Between a rail carriage and the plate carrier above it goes an adapter, which the drive belt also pulls. Datum: centre of the carriage's top face; x forward, y along the rail.

- Carriage: 27 wide, M3 threads 20 x 20. The carrier has the same holes and is screwed through your part. It must return to the same place after removal.
- Belt: 6 wide, along x -24, its flat back 4.4 above the carriage. A clamp holds it from above with two M3 screws 14 apart.
- A sensor vane hangs below from two M3 screws at x -31.5, y -18.5 and -7.5.
- At the +y end of travel a 16 mm pulley, reaching forward to x -12.5, has its axis 11 above the carriage and 32 beyond its centre. The carriage may overrun by 2.8 mm and then squeeze a buffer by 5.

Load: 100 N down at x 116. 500 a year.

Belt, vane and carrier all need threads or seats at set heights, so this is a milled 6061 plate. It is 5 mm thick, which gives the M3 threads enough length and lets the belt lie in a groove 0.6 deep and 6.4 wide.

It measures 53 x 44. Along its front edge a lip reaches 2 mm down and is pushed against the carriage's side, so it sits square before its screws are tight. The carrier's screws pass through 3.4 mm holes and clamp both to the carriage.

Two 3 mm dowels at y ±17.5 bring the carrier back to its place on the plate. With the carrier's screws out, the plate too is loose on the carriage, by 0.2 mm each way in its holes. So its lip is pushed against the carriage again before they are tightened; along the rail the belt holds it.

The corner toward the pulley is cut back by 8 mm. Uncut, it would be 2 mm from the pulley when the carriage touches its buffer, and would hit it as the rubber gives.

Tumbling takes off the burrs, which matters beside a belt.

The model, in CadQuery:

```python
"""Carriage plate.

The centre of the carriage's top face lies at x = 112 (RAIL_X), y = 0, z = 0.
"""

import cadquery as cq

SIDES = (-1, 1)
CLEAR = {3: 3.4, 4: 4.5, 5: 5.5}
TIGHT = 0.02
LEAD = 0.4  # lead-in at bores and shaft ends
CARRIAGE_HOLES = 20
RAIL_X = 112
CARRIAGE_W, SHOULDER = 27, (4.5, 2)  # width and height of the edges that rails and carriages are set against
TABLE_X, TABLE_W, TABLE_T = (77, RAIL_X + CARRIAGE_W / 2 + SHOULDER[0]), 44, 5  # carriage plate
TABLE_DOWELS = [(RAIL_X, s * 17.5) for s in SIDES]
PULLEY_ROOM = (98, 8)  # x to which plate and carrier are cut back, and by how much, so that the buffer stops them well short of the pulley
BELT_X = 88
BELT_W = 6
BELT_SEAT = 0.6
CLAMP_SCREWS = 14
VANE_SCREWS = [(80.5, -18.5), (80.5, -7.5)]


def square(pitch, middle=(0, 0)):
    return [(middle[0] + s * pitch / 2, middle[1] + t * pitch / 2) for s in SIDES for t in SIDES]


def block(xs, ys, zs):
    """A box between two values of x, y and z."""
    size = [abs(b - a) for a, b in (xs, ys, zs)]
    return cq.Workplane("XY", origin=(min(xs), min(ys), min(zs))).box(*size, centered=False)


def half(size):
    return (-size / 2, size / 2)


def bored(body, d):
    """A seat with its lead-in."""
    return body.cskHole(d, d + 2 * LEAD, 90)


(x0, x1), w, (x, cut) = TABLE_X, TABLE_W / 2, PULLEY_ROOM
plate = (
    cq.Workplane("XY", origin=(0, 0, -SHOULDER[1]))
    .polyline([(x0, -w), (x1, -w), (x1, w), (x + cut, w), (x, w - cut), (x0, w - cut)])
    .close()
    .extrude(SHOULDER[1] + TABLE_T)
)
plate = plate.edges("|Z").filter(lambda e: abs(e.Center().x - x) > 1).fillet(3)
plate = plate.edges(cq.selectors.NearestToPointSelector((x, w - cut, (TABLE_T - SHOULDER[1]) / 2))).fillet(6)
plate = plate.cut(
    block((TABLE_X[0], RAIL_X + CARRIAGE_W / 2), half(TABLE_W), (-SHOULDER[1], 0))
)  # leaves the edge that is set against the carriage
plate = plate.cut(
    block([BELT_X + dx for dx in half(BELT_W + 0.4)], half(TABLE_W), (TABLE_T - BELT_SEAT, TABLE_T))
)
plate = (
    plate.faces(">Z")
    .workplane(origin=(0, 0, TABLE_T))
    .pushPoints(square(CARRIAGE_HOLES, (RAIL_X, 0)))
    .hole(CLEAR[3])
    .pushPoints([(BELT_X + dx, 0) for dx in half(CLAMP_SCREWS)] + VANE_SCREWS)
    .hole(3)
)
plate = bored(plate.pushPoints(TABLE_DOWELS), 3 - TIGHT)

result = plate
```
